- Upright of an adjustable floor pedestal. It guides a sliding stud and carries the nut that sets the height.
- Datum: the underside of its foot, which is joined for good to a steel plate with a flat seat 28.4 mm across.
- An M16 stud slides in from above. At the lowest setting its end is 1.5 mm above the datum; it then rises 50 mm.
- At least 16 mm of stud must stay guided at the top of the travel, with little lean.
- A thin M16 nut, 24 mm across flats, turns on the upper end, 80 mm above the datum. Its countersink may be 17.3 mm wide.
- Load: 22.5 kN down through the nut.
- Indoors; part of an earth path.
- Yearly need: 400,000.

The nut has to bear on a ring wider than its own countersink, so the upper end is 20 mm outside and 16.2 mm inside. That leaves 79 mm² in contact, or 284 MPa at 22.5 kN. The neck's full 108 mm² sees 208 MPa.

Cold forming from C10C wire makes this varying wall without machining, which pays at 400,000 a year, and work hardening helps the seat. The strength reached must be tested.

The close bore runs 30 mm down from the top. With the stud raised 50 mm, its end is 28.5 mm inside. Below a short funnel the bore opens to 21 mm, leaving a 2 mm wall under the 25 mm outside.

The foot flares to 28 mm and fits the seat. Under it a ring 0.5 mm high and 1.5 mm wide concentrates the current for a projection weld.

The part in CadQuery (millimetres):

```python
"""Tube."""

import math

import cadquery as cq

TUBE_D = 25
TUBE_L, TUBE_T = 80, 2
NECK_D, SHOULDER_Z, NECK_Z, NECK_BLEND = 20, 62, 71, 6
FUNNEL_Z, GUIDE_Z, NECK_PLAY = 44, 50, 0.2  # the bore narrows to a long guide for the stud
FOOT_W = 1.5
LAND_W, LAND_H = 1.5, 0.5  # a ring projection under it takes the welding current
STUD_D = 16

outer, inner = TUBE_D / 2, TUBE_D / 2 - TUBE_T
neck, bore, land = NECK_D / 2, (STUD_D + NECK_PLAY) / 2, inner + LAND_H
foot_mid = FOOT_W * math.sqrt(0.5)

tube = (
    cq.Workplane("XZ")
    .polyline([
        (outer, LAND_H + FOOT_W), (outer, SHOULDER_Z), (neck, NECK_Z), (neck, TUBE_L), (bore, TUBE_L), (bore, GUIDE_Z),
        (inner, FUNNEL_Z), (inner, LAND_H), (land, 0), (land + LAND_W, 0), (outer + FOOT_W, LAND_H),
    ])
    .threePointArc((outer + foot_mid, LAND_H + foot_mid), (outer, LAND_H + FOOT_W))
    .close()
    .revolve(360, (0, 0), (0, 1))
    .edges("%CIRCLE")
    .filter(lambda e: GUIDE_Z + 1 < e.Center().z < TUBE_L - 1)
    .fillet(NECK_BLEND)
)

result = tube
```
